- Job: end a 500 kcmil stranded copper cable, crimped in permanently, and bolt it to a flat busbar pad.
- Datum: centre of the pad's hole, on the pad face. Stud 12.7 mm, pad and lug holes 14.3 mm, flat washer 27 mm across.
- Pad: a step rises 17 mm past the datum, away from the cable. The next lug is 44.45 mm to the side. The bar may continue under the cable, so nothing goes below the pad face.
- Cable: parallel to the pad, conductor 20.65 mm, at least 30 mm gripped. The crimp die takes a 27 mm round. The conductor's end must be visible once home.
- Loads: 3,560 N pull along the cable; 380 A continuous at no more than 3 A/mm².
- Damp rooms, tinned bars.
- Overall length under 110 mm.
- The shop needs 1.2 diameters of run-out to reshape a hollow section.
- 50,000 a year.

The die and conductor leave room for a 27 mm tube with a 21 mm bore, so the lug is one length of annealed ETP copper tube, pressed flat cold at one end, then drilled, notched and tinned. The barrel stays soft for the crimp.

The flat comes out 6 mm thick and 40.7 mm wide, which clears the next lug if the two are kept parallel. It has 154 mm² beside the hole, or 2.5 A/mm². The hole sits 14.5 mm from the end to clear the step.

Barrel and tang are level underneath, so the pull acts 10.5 mm above the tang's middle and bends its root with 37 N m. Soft copper would hinge at about 26; the cold-pressed tang should hold about 60, to be proved by test.

The slope takes the full 32.4 mm run-out. Its narrowing hollow stops the cable just past the 33 mm barrel, where a notch 14 mm wide shows the strands without shortening the crimp. A 1 mm chamfer in the mouth gathers them.

CAD program (build123d, mm):

```python
"""Lug. The origin lies under the barrel's inner end, level with the pad face, with X pointing away from the cable; the brief's datum, the hole's centre, is at x = 49.9."""

from math import atan, cos, pi, sin, tan
from build123d import *

barrel_d = 27  # crimp die index 87
wall = 3
bore_d = barrel_d - 2 * wall  # takes a 500 kcmil ASTM B8 Class B conductor
barrel_length = 33
axis_z = barrel_d / 2
rim_chamfer = 0.6
entry_chamfer = 1  # gathers the strands
shoulder_length = 1.2 * barrel_d
crease_r = 3
tang_t = 2 * wall
tang_w = pi * (barrel_d - wall) / 2 + wall
tang_length = 32  # the 1 1/4 in pad for a 1/2 in stud
tang_end = shoulder_length + tang_length
fold_r = 2
seam = 0.05  # hairline where the two walls meet, from fold to fold
stud_d = 14.3  # NEMA CC 1 hole for a 1/2 in stud
stud_to_end = 14.5
stud_x = tang_end - stud_to_end
window_w, window_length, window_depth = 14, 5, 5.5
window_r = 0.5
lip_z = barrel_d - window_depth


def ring(diameter):
    """The tube's circle at the barrel's end, in eight arcs that run into the sides and corners of a flattened section."""
    plane = Plane.YZ.shift_origin((0, 0, axis_z))
    arcs = [arc for side in range(0, 360, 90) for arc in ((side - 2, side + 2), (side + 2, side + 88))]
    return Face(Wire([Edge.make_circle(diameter / 2, plane, *arc) for arc in arcs]))


def flattened(x, rise):
    """The outside at x, where its top stands so far above the tang's."""
    roundness = rise / (barrel_d - tang_t)
    width = tang_w + (barrel_d - tang_w) * roundness
    corner_r = fold_r + (barrel_d / 2 - fold_r) * roundness
    with BuildSketch(Plane.YZ.offset(x)) as section:
        with Locations((0, (tang_t + rise) / 2)):
            RectangleRounded(width, tang_t + rise, corner_r)
    return section.sketch.face()


slope = atan((barrel_d - tang_t) / shoulder_length)
crease_end = shoulder_length + crease_r * tan(slope / 2)
crease = [flattened(crease_end - crease_r * sin(a), crease_r * (1 - cos(a))) for a in (slope, slope / 2, 0)]
with BuildPart() as lug:
    # Barrel, shoulders, crease and tang
    extrude(ring(barrel_d), barrel_length, dir=(-1, 0, 0))
    loft([ring(barrel_d), crease[0]])
    loft(crease)
    extrude(crease[-1], tang_end - crease_end, dir=(1, 0, 0))
    # The bore narrows under the slope, which stops the cable, and closes into the seam
    with BuildSketch(Plane.YZ.offset(shoulder_length), mode=Mode.PRIVATE) as slit:
        with Locations((0, wall)):
            RectangleRounded(tang_w - 2 * wall, seam, seam / 4)
    extrude(ring(bore_d), barrel_length, dir=(-1, 0, 0), mode=Mode.SUBTRACT)
    loft([ring(bore_d), slit.sketch.face()], mode=Mode.SUBTRACT)
    extrude(slit.sketch, tang_length, mode=Mode.SUBTRACT)
    # Mouth
    chamfer(faces().sort_by(Axis.X)[0].outer_wire().edges(), rim_chamfer)
    chamfer(faces().sort_by(Axis.X)[0].inner_wires()[0].edges(), entry_chamfer)
    # Sight window: the barrel's arch above a flat lip with a square edge
    with BuildSketch(Plane.XZ):
        with Locations((0, lip_z)):
            RectangleRounded(shoulder_length, barrel_d, window_r, align=Align.MIN)
    extrude(amount=tang_w, both=True, mode=Mode.SUBTRACT)
    with BuildSketch(Plane.XY.offset(lip_z + window_r)):
        SlotOverall(window_w, window_length, rotation=90, align=(Align.CENTER, Align.MAX))
    extrude(amount=-wall, mode=Mode.SUBTRACT)
    # Stud hole
    with Locations((stud_x, 0, tang_t)):
        Hole(stud_d / 2)

result = lug.part
```
